Design the piston of an air cylinder with a 25 mm bore, 1.0 MPa at most. It travels between two stop faces 37 mm apart and must allow 20 mm of stroke, +1/0. The front stop is solid from 16 mm diameter outward, the rear from 19 mm; both end at 23.9 mm. A 1.5 mm air drilling comes through the barrel's side, centred on the plane of each stop face.

Two rods clamp the piston with about 6 kN. From the front, an 11.95 mm round rod enters 8 mm; from the rear, a 7.97 mm pilot passes through to it, ahead of a shoulder that bears on about 45 mm², with a 0.4 mm fillet between them. No air may leak along the rods. It carries a 25 x 18 x 2.1 piston seal, a slit magnet ring 24.5 x 17 x 6 and a 12 x 1 O-ring. Stops bring blows of 4.6 kN. The volume is 20,000 a year.

The stroke fixes the length: 37 − 20.3 = 16.7 mm. Turning from 7075-T6 bar suits a part made of grooves and bores, and one chucking keeps the outside true to both bores. At 24.8 mm it has 0.2 mm of play in the barrel.

The magnet's groove lies in front and the seal's behind it, with a 1.6 mm wall between. The O-ring sits in the 12 mm socket and closes the path along the rods. Behind the socket, 8.7 mm of web takes the clamping. If a blow added fully to the preload, it would see 10.6 kN on 42 mm², or 252 MPa. That is past the yield of 6061, about 240 MPa. 7075-T6 costs more, but yields above 400 MPa, which leaves a factor of about 1.6.

The pilot bore's mouth is 8.8 mm wide, which puts its rim 0.415 mm out from the pilot, clear of the 0.4 mm fillet. With a 0.3 mm chamfer the rim would lie only 0.315 mm out, and the fillet would hold the shoulder about 0.01 mm off until the rim was crushed. The wider mouth brings the bearing area from 45 down to 42 mm². A narrower one would gain next to nothing, as the fillet itself reaches out to 8.77 mm.

Raised lands, 20 mm across in front and 22.4 mm behind, strike only the solid part of each stop. They stand 0.7 mm high and have 2.5 mm slots across them, so air reaches the whole face when the piston starts back.

The part in FreeCAD (millimetres):

```python
"""Piston. Clamped between the two rods. Origin: middle of the front land."""

import FreeCAD as App
import Part
from FreeCAD import Vector

BORE = 25
STROKE = 20
OVERTRAVEL = 0.3  # the stroke is sold as +1/0, so it may never come out short
TRAVEL = STROKE + OVERTRAVEL
EDGE = 0.3  # lead-in and broken edge
END_DEPTH = 11  # each stop face lies this deep in its end of the barrel
TUBE_L = 39 + STROKE
PISTON_L = TUBE_L - 2 * END_DEPTH - TRAVEL
ROD = 12
SOCKET_DEPTH = 8  # the round rod enters the piston so far
PILOT = 8
PILOT_MOUTH_D = 8.8  # clears the 0.4 fillet under the rod's shoulder
JOINT_GROOVE_D = 13.6
JOINT_GROOVE_Y = 1.3  # from the front land
JOINT_GROOVE_W = 1.3
PISTON_D = BORE - 0.2
LAND_DS = (20, 22.4)  # raised stop lands, front and rear: each bears on the solid ring outside a rod seal's groove
LAND_H = 0.7
VENT_W = 2.5  # slots across the lands, so that the whole face gets air at the end of the stroke
VENT_DEPTH = 0.5
VENT_END = 8.5  # radius to the middle of their inner ends
MAGNET_BORE = 17
MAGNET_GROOVE_Y = 3
MAGNET_GROOVE_W = 6.2
PISTON_GROOVE_Y = 10.8
PISTON_GROOVE_W = 2.5
PISTON_GROOVE_D = 18


def turned(outline):
    """A solid of revolution about the y axis, from its (radius, y) outline."""
    points = [Vector(r, y, 0) for r, y in outline]
    face = Part.Face(Part.makePolygon(points + points[:1]))
    return face.revolve(Vector(0, 0, 0), Vector(0, 1, 0), 360)


def vent(y):
    """A round-ended slot along +x, cut VENT_DEPTH to each side of y."""
    low = y - VENT_DEPTH
    r = VENT_W / 2
    start, end = Vector(VENT_END, low, -r), Vector(VENT_END, low, r)
    arc = Part.Arc(start, Vector(VENT_END - r, low, 0), end).toShape()
    sides = Part.makePolygon([end, Vector(BORE, low, r), Vector(BORE, low, -r), start])
    return Part.Face(Part.Wire([arc] + sides.Edges)).extrude(Vector(0, 2 * VENT_DEPTH, 0))


PISTON_FRONT, PISTON_REAR = ([(d / 2, 0), (d / 2 + LAND_H, LAND_H), (PISTON_D / 2 - EDGE, LAND_H), (PISTON_D / 2, LAND_H + EDGE)] for d in LAND_DS)

outline = [(ROD / 2 + EDGE, 0)] + PISTON_FRONT
for d, y, w in ((MAGNET_BORE, MAGNET_GROOVE_Y, MAGNET_GROOVE_W), (PISTON_GROOVE_D, PISTON_GROOVE_Y, PISTON_GROOVE_W)):
    outline += [(PISTON_D / 2, y), (d / 2, y), (d / 2, y + w), (PISTON_D / 2, y + w)]
outline += [(r, PISTON_L - y) for r, y in reversed(PISTON_REAR)]

# pilot bore, then the rod's socket with its joint groove
outline += [
    (PILOT_MOUTH_D / 2, PISTON_L),
    (PILOT / 2, PISTON_L - (PILOT_MOUTH_D - PILOT) / 2),
    (PILOT / 2, SOCKET_DEPTH),
    (ROD / 2, SOCKET_DEPTH),
    (ROD / 2, JOINT_GROOVE_Y + JOINT_GROOVE_W),
    (JOINT_GROOVE_D / 2, JOINT_GROOVE_Y + JOINT_GROOVE_W),
    (JOINT_GROOVE_D / 2, JOINT_GROOVE_Y),
    (ROD / 2, JOINT_GROOVE_Y),
    (ROD / 2, EDGE),
]
piston = turned(outline)

for y in (0, PISTON_L):
    slot = vent(y)
    piston = piston.cut(slot)
    piston = piston.cut(slot.rotated(Vector(0, 0, 0), Vector(0, 1, 0), 180))

result = piston
Part.show(result)
```
